This plate hangs a welding column from a carriage behind a beam. Take the midpoint between the column's two 12 mm rods as datum, x to the right and y to the rear. The rods stand at x ±21. A height screw turns at x 42 in two flanged bushes, 8 mm outside and 5 mm long, one from each face. A back plate, 12 mm thick, is centred at y 27, and side cheeks close the column at x ±50. The carriage's 10 mm plate is centred at y 118 and reaches from x -125 to 33. The beam's top lies 2 mm below, from y 45 to 85, and an M6 thumb screw must brake on it. Two air tubes fixed to the beam need a way open to the left, y 36 to 54, in to x 0. The needles, 114 mm ahead of the rods, push up with 128 N. Yearly need: 200.

One flat plate can do all of this if it reaches over the beam, so it is 100 mm wide and 137 mm long. At 12 mm thick it takes both 5 mm bushes with 2 mm between them.

The tubes' way becomes a 20 mm notch from the left edge to 10 mm past the centre. That leaves a neck about 40 mm wide on the right. Even if this neck alone carried the needles' 128 N, 160 mm ahead of it, the moment would be 20 N·m and the stress about 21 MPa, which 6061-T6 bears easily.

The thumb screw's thread sits at x 42, y 55, in the neck and over the beam's front lip. Screws into the back plate and the carriage are sunk, so the top stays flat. The cheeks screw into the plate's edges. Two 5 mm holes take cable ties.

It is milled from flat bar. The rod and bush seats are reamed in one set-up, because their spacing decides whether the slider runs freely.

The part in build123d (millimetres):

```python
"""Top plate. At the left end of the traverse its notch passes round the air tubes, where they climb over the beam."""

import math
from typing import NamedTuple
from build123d import *

UP = (0, 0, 1)
SIDES = (-1, 1)
HANGING = (Align.CENTER, Align.CENTER, Align.MAX)
PITCH = {3: 0.5, 4: 0.7, 5: 0.8, 6: 1, 8: 1.25, 10: 1.5, 14: 1}
TAP_DRILL = {3: 2.5, 4: 3.3, 5: 4.2, 6: 5, 8: 6.8, 10: 8.5, 14: 13}
CLEAR = {3: 3.4, 4: 4.5, 5: 5.5, 6: 6.6, 8: 9}
SUNK = {4: (8, 4.4), 5: (9.5, 5.4), 6: (11, 6.5)}
LEAD_IN = 0.5
SLIP = 0.03
POINT = 118


class Holes(NamedTuple):
    """Like holes in one face: out is the face's normal, at are the mouths."""
    out: tuple
    at: list
    d: float
    depth: float
    kind: str = "drill"  # drill, flat, tap, ream or bore
    through: bool = True
    cbore: tuple = (0, 0)
    fine: float = 0  # the pitch of a fine thread

    @property
    def pitch(self):
        return self.fine or PITCH.get(self.d, 0)

    @property
    def core(self):
        return self.d - self.fine if self.fine else TAP_DRILL.get(self.d)

    @property
    def drill_depth(self):
        return self.depth + (0 if self.through else {"tap": 3 * self.pitch, "ream": 1}.get(self.kind, 0))


def clear(m, out, at, depth, sunk=False):
    return Holes(out, at, CLEAR[m], depth, cbore=SUNK[m] if sunk else (0, 0))


def tapped(m, out, at, depth, through=False):
    return Holes(out, at, m, depth, "tap", through)


PROFILE = 40
HALF = PROFILE / 2
FRONT_Y = 80
BLOCK_H = 28
BLOCK_X = 31.5
CARRIER_X = -46
COLUMN_Y, COLUMN_W, PLATE_T = 15, 100, 12
COLUMN_FRONT = -13
BACK_FACE = 21
BACK_Y = BACK_FACE + PLATE_T / 2
BACK_SCREW_X = (-26, 0, 26)
ROD_D = 12
ROD_X = 21
SCREW_X = 42
BUSH_D = 8
CARRIER_T = 10
CARRIER_Y, CARRIER_SCREW_X = FRONT_Y + HALF + BLOCK_H + CARRIER_T / 2 - COLUMN_Y, (8, BLOCK_X, 58)
TIE_AT, TIE_D = [(-44, 22), (44, 36)], 5
NOTCH_W, NOTCH_X = 20, 0  # the top plate's way for the air tubes, and the centre of its end
NOTCH_Y = BACK_FACE + PLATE_T + 2 + NOTCH_W / 2
LOCK_Y = 55
LOCK_THREAD = 6
CHEEK_SCREW_Y = (-8, 10)
END_RODS = Holes(UP, [(s * ROD_X, 0, PLATE_T) for s in SIDES], ROD_D + SLIP, PLATE_T, "ream")
END_BUSH = Holes(UP, [(SCREW_X, 0, PLATE_T)], BUSH_D, PLATE_T, "ream")
END_CHEEKS = [tapped(4, (s, 0, 0), [(s * COLUMN_W / 2, y, PLATE_T / 2) for y in CHEEK_SCREW_Y], 9) for s in SIDES]
TOP_BACK = clear(6, UP, [(x, BACK_Y, PLATE_T) for x in BACK_SCREW_X], PLATE_T, True)
TOP_CARRIER = clear(5, UP, [(CARRIER_X + x, CARRIER_Y, PLATE_T) for x in CARRIER_SCREW_X], PLATE_T, True)
TOP_LOCK = tapped(LOCK_THREAD, UP, [(SCREW_X, LOCK_Y, PLATE_T)], PLATE_T, True)
TOP_PLATE_HOLES = [END_RODS, END_BUSH, TOP_BACK, TOP_CARRIER, TOP_LOCK, Holes(UP, [(*at, PLATE_T) for at in TIE_AT], TIE_D, PLATE_T), *END_CHEEKS]


def facing(at, out):
    return Plane(origin=at, z_dir=out).location


def pierce(*tables):
    """Cuts the holes into the part that is being built."""
    for h in tables:
        mouths = [facing(p, h.out) for p in h.at]
        small = {"tap": h.core, "ream": round(h.d) - 0.2}.get(h.kind, h.d)
        with Locations(*mouths):
            Cylinder(h.d / 2, h.depth, align=HANGING, mode=Mode.SUBTRACT)
            if h.cbore[0]:
                Cylinder(h.cbore[0] / 2, h.cbore[1], align=HANGING, mode=Mode.SUBTRACT)
            if h.kind in ("ream", "bore"):
                Cone(h.d / 2, h.d / 2 + LEAD_IN, LEAD_IN, align=HANGING, mode=Mode.SUBTRACT)
            if h.drill_depth > h.depth:
                Cylinder(small / 2, h.drill_depth, align=HANGING, mode=Mode.SUBTRACT)
        if not h.through and h.kind in ("drill", "tap", "ream"):
            with Locations(*[m * Pos(Z=-h.drill_depth) for m in mouths]):
                Cone(0, small / 2, small / 2 / math.tan(math.radians(POINT / 2)), align=HANGING, mode=Mode.SUBTRACT)


def outline(corners, plane=Plane.XY):
    """A sketch through corners (u, v) or (u, v, radius)."""
    points = [c[:2] for c in corners]
    turn = sum(a[0] * b[1] - a[1] * b[0] for a, b in zip(points, points[1:] + points[:1]))
    with BuildSketch(plane) as s:
        Polygon(*(points if turn > 0 else points[::-1]), align=None)
        for c in corners:
            if len(c) > 2:
                fillet(s.vertices().sort_by_distance((c[0], c[1], 0))[0], c[2])
    return s.sketch


def oblong(u0, u1, v0, v1, r=0):
    return [(u, v, r) if r else (u, v) for u, v in ((u0, v0), (u1, v0), (u1, v1), (u0, v1))]


TOP_OUTLINE = oblong(-COLUMN_W / 2, COLUMN_W / 2, COLUMN_FRONT, CARRIER_Y + CARRIER_T / 2 + 1)

with BuildPart() as p:
    extrude(outline(TOP_OUTLINE), PLATE_T, dir=UP)
    with BuildSketch(), Locations(((NOTCH_X - COLUMN_W / 2) / 2, NOTCH_Y)):
        SlotCenterToCenter(NOTCH_X + COLUMN_W / 2, NOTCH_W)
    extrude(amount=PLATE_T, mode=Mode.SUBTRACT)
    pierce(*TOP_PLATE_HOLES)

result = p.part
```
